A planting unit hangs on a roll axis so that it can be levelled by 5° to either side. At the rear end of that axis, one plate must join the unit's two walls, 130 mm apart inside, to the 45 mm sleeve in which the roll pin turns. A slotted lug on the hitch lies flat against its rear face. An M12 bolt, 115 mm above the roll axis, passes through the slot and must clamp the lug to this plate at any angle; its end reaches 16 mm forward of that rear face. The unit weighs 1.4 kN, twice that in a bump, and tips with about 26 N·m at full roll. 120 are needed a year.

The piece is both a bulkhead and half of a clamp. It fills the 130 mm between the walls and is welded to them down both sides. The sleeve sits in a 45.3 mm hole, flush with the rear face, and is welded as well, so the unit's weight reaches the sleeve through the shortest path. That weld runs round the front only: a bead behind would hold the lug off the plate.

The thickness comes from the thread. At 12 mm the plate holds the M12 bolt over one full diameter, and no nut is needed behind it. The bolt's end comes through by 4 mm.

The plate runs from 45 mm below the axis to 140 mm above it, which leaves 25 mm over the bolt and a broad face for the lug. At 20 kN in the bolt and a friction of 0.15, the joint holds 20 × 0.15 × 115 = 345 N·m against the 26 it needs at rest and the 2 × 26 = 52 in a bump. It is laser-cut from S235, drilled, tapped and tumbled.

The model, in build123d:

```python
"""Clamp plate."""

import math
from functools import cache
from build123d import *

CUT = Mode.SUBTRACT
CLAMP_R = 115
BAY_X = 240
BAY_W = 170
PLATE_T = 5


def sin(angle):
    return math.sin(math.radians(angle))


def tan(angle):
    return math.tan(math.radians(angle))


def rounded(points, radii, closed=False):
    """A wire of straight lines through the points, with a tangent arc at each corner that has a radius."""
    points, corners = [Vector(p) for p in points], []
    for k, (p, r) in enumerate(zip(points, radii)):
        if not r:
            corners.append((p, None, p))
            continue
        a, b = (points[k - 1] - p).normalized(), (points[(k + 1) % len(points)] - p).normalized()
        half = a.get_angle(b) / 2
        corners.append((p + a * (r / tan(half)), p + (a + b).normalized() * (r / sin(half) - r), p + b * (r / tan(half))))
    edges = []
    for k, (start, middle, end) in enumerate(corners):
        if middle is not None:
            edges.append(Edge.make_three_point_arc(start, middle, end))
        if closed or k < len(corners) - 1:
            edges.append(Edge.make_line(end, corners[(k + 1) % len(corners)][0]))
    return Wire(edges)


def figure(corners):
    """A face from corners (x, y) or (x, y, radius)."""
    face = Face(rounded([c[:2] for c in corners], [c[2] if len(c) > 2 else 0 for c in corners], closed=True))
    return face if face.normal_at().Z > 0 else -face


def outline(*corners, mode=Mode.ADD):
    add(figure(corners), mode=mode)


def mirrored(*corners):
    """The corners of one half, followed by their mirror images across x = 0."""
    return [*corners, *((-c[0], *c[1:]) for c in reversed(corners) if c[0])]


def holes(d, *points):
    with Locations(*points):
        Circle(d / 2, mode=CUT)


GAP = BAY_X - BAY_W - PLATE_T  # half the room between the unit's two walls


@cache
def make_clamp_plate():
    with BuildPart() as plate:
        with BuildSketch():
            outline(*mirrored((GAP, -45), (GAP, CLAMP_R + 25)))
            holes(45.3, (0, 0))
            holes(12, (0, CLAMP_R))
        extrude(amount=12)
    return plate.part


result = make_clamp_plate()
```
